- The inner horizontal length of a two-part wall crane, 300 a year.
- Datum: the wall pivot axis, 62 mm from a flat wall. The boom must swing until it lies parallel to that wall.
- Inner end: stands on a mast 140 deep and 120 wide, whose back is 80 from the axis.
- Outer end: an upright bearing housing at 1397, with a body 102 across and a neck 90 across at its top. It must pass through the boom and be held at top and bottom.
- Two adjusting bolts point outward from the housing. Their heads reach 70 beyond its axis and must not stand out past the closed nose.
- Load: 1557 N down at 2438 from the datum, through the housing.
- The boom may add at most 3 mm to the tip's sag at 1112 N, and weigh at most 30 kg.
- Painted steelwork, indoors.

The wall limits the half-width to less than 62, and the 102 housing needs room inside. A hollow section 120 wide meets both: 2 clear of the wall, and about 9 of tube beside the housing on each side. Depth is 140 for stiffness, with a 5 mm wall. The boom then adds about 2.4 mm at the tip and weighs about 26 kg. Stress at the mast's front is low: 1557 × 2218 / 101,000 = 34 MPa. The walls beside the housing, cut by its holes, must be tested.

It is S355 tube, sawn square to 1382. 140 x 120 is not a usual stock size, so the tube is rolled to order. It runs 65 beyond the housing's axis, so a 5 mm closing plate ends level with the bolt heads.

The housing holes are milled, 90.3 in the top wall and 102.3 in the bottom. The 0.3 of play allows fitting up before welding, and the smaller top hole stops the housing's shoulder under the top wall. A 6 mm hole underneath drains the tube.

The part in FreeCAD (millimetres):

```python
"""Boom. The origin is on the housing's axis at mid-depth; x runs towards the wall pivot, which is at x = 1397, and z is up."""

import FreeCAD as App
import Part
from FreeCAD import Vector

BOOM_REACH = 1397
BOOM = 140
BOOM_W = 120
WALL = 5
CORNER = 7.5  # corner radius of the tubes
THICK = 10
NOSE = 65
FIT_UP = 0.3  # play of a round piece that is welded into a hole
VENT, VENT_X = 6, 100
STAND_OFF = 70
HOUSING_D = 102
NECK_D = 90
MAST_BACK = -STAND_OFF - THICK
BOOM_ROOT = BOOM_REACH + MAST_BACK


def rounded_bar(w, h, r, x, length):
    bar = Part.makeBox(length, w, h, Vector(x, -w / 2, -h / 2))
    return bar.makeFillet(r, [e for e in bar.Edges if e.BoundBox.XLength > length / 2])


def box_tube(w, h, x, length):
    outer = rounded_bar(w, h, CORNER, x, length)
    inner = rounded_bar(w - 2 * WALL, h - 2 * WALL, CORNER - WALL, x, length)
    return outer.cut(inner)


boom = box_tube(BOOM_W, BOOM, -NOSE, NOSE + BOOM_ROOT)
boom = boom.cut(Part.makeCylinder((NECK_D + FIT_UP) / 2, BOOM))
boom = boom.cut(Part.makeCylinder((HOUSING_D + FIT_UP) / 2, BOOM, Vector(0, 0, -BOOM)))
boom = boom.cut(Part.makeCylinder(VENT / 2, BOOM, Vector(VENT_X, 0, -BOOM)))

result = boom
Part.show(result)
```
